- Holds the service stop button of a cargo drone under its rear frame tube, facing backward, where a person can hit it when the propellers are off.
- Datum: the tube's axis. A clamp on the tube offers a flat face 34 mm below it, with two M3 screws 20 mm ahead of and behind the axis.
- Button: 16 mm threaded body, for panels up to 3.5 mm. Its head is 30 mm across, and its contacts and tabs reach 34 mm behind the panel's front.
- The button's axis is 62 mm below the tube's axis; the panel's front is 40 mm behind it.
- A panicked push may reach 150 N.
- Rain and vibration; 50 a year.

A plain angle does this: one leg under the clamp, one hanging down with the button. I laser-cut it from 5052-H32 and bend it once, which needs no tooling for 50 pieces.

The push sets the thickness. At 150 N and 27 mm below the foot, the bend takes 4 N m. With a 44 mm wide strip 3 mm thick, that is about 60 MPa, well under the alloy's yield. Three millimetres also stays within the button's 3.5 mm limit. The inside bend radius is 4.5 mm.

The foot runs from 28 mm ahead of the tube's axis to the panel, so both M3 screws, in 3.4 mm holes, have metal round them. The panel ends 82 mm below the axis, 20 mm past the centre of its 16.2 mm hole, which gives the fixing ring a full seat. The contacts hang free beneath the foot. It is tumbled and anodised.

CAD program (OpenSCAD, mm):

```openscad
// Stop bracket.

$fn = 96;

CLEAR_3 = 3.4;  // clearance hole for an M3 thread
BEAM = 60;
HALF = BEAM / 2;
CLAMP_FLOOR = 4;
BAND_FIX_Y = 20;
STOP_OUT = 40;
STOP_AT = 62;
STOP_HOLE = 16.2;
BRACKET_W = 44;
BRACKET_T = 3;
BRACKET_R = 4.5;  // inside of the bend
BRACKET_BACK = 28;
BRACKET_LOW = 82;
SIDES = [-1, 1];

TOP = -HALF - CLAMP_FLOOR;
eps = 0.1;

function arc(centre, r, from, to, steps = $fn / 4) =
    [for (i = [0:steps]) let (a = from + (to - from) * i / steps) centre + r * [cos(a), sin(a)]];

// Foot, bend and panel from the side: y, z
module profile() {
    outer = BRACKET_R + BRACKET_T;
    centre = [STOP_OUT - outer, TOP - outer];
    polygon(concat(
        arc(centre, outer, 0, 90),
        [[-BRACKET_BACK, TOP], [-BRACKET_BACK, TOP - BRACKET_T]],
        arc(centre, BRACKET_R, 90, 0),
        [[STOP_OUT - BRACKET_T, -BRACKET_LOW], [STOP_OUT, -BRACKET_LOW]]
    ));
}

difference() {
    rotate([90, 0, 90])
        linear_extrude(BRACKET_W, center = true)
            profile();

    // Clamp bolts through the foot
    for (s = SIDES)
        translate([0, s * BAND_FIX_Y, TOP - BRACKET_T - eps])
            cylinder(d = CLEAR_3, h = BRACKET_T + 2 * eps);

    // Stop through the panel
    translate([0, STOP_OUT + eps, -STOP_AT])
        rotate([90, 0, 0])
            cylinder(d = STOP_HOLE, h = BRACKET_T + 2 * eps);
}
```
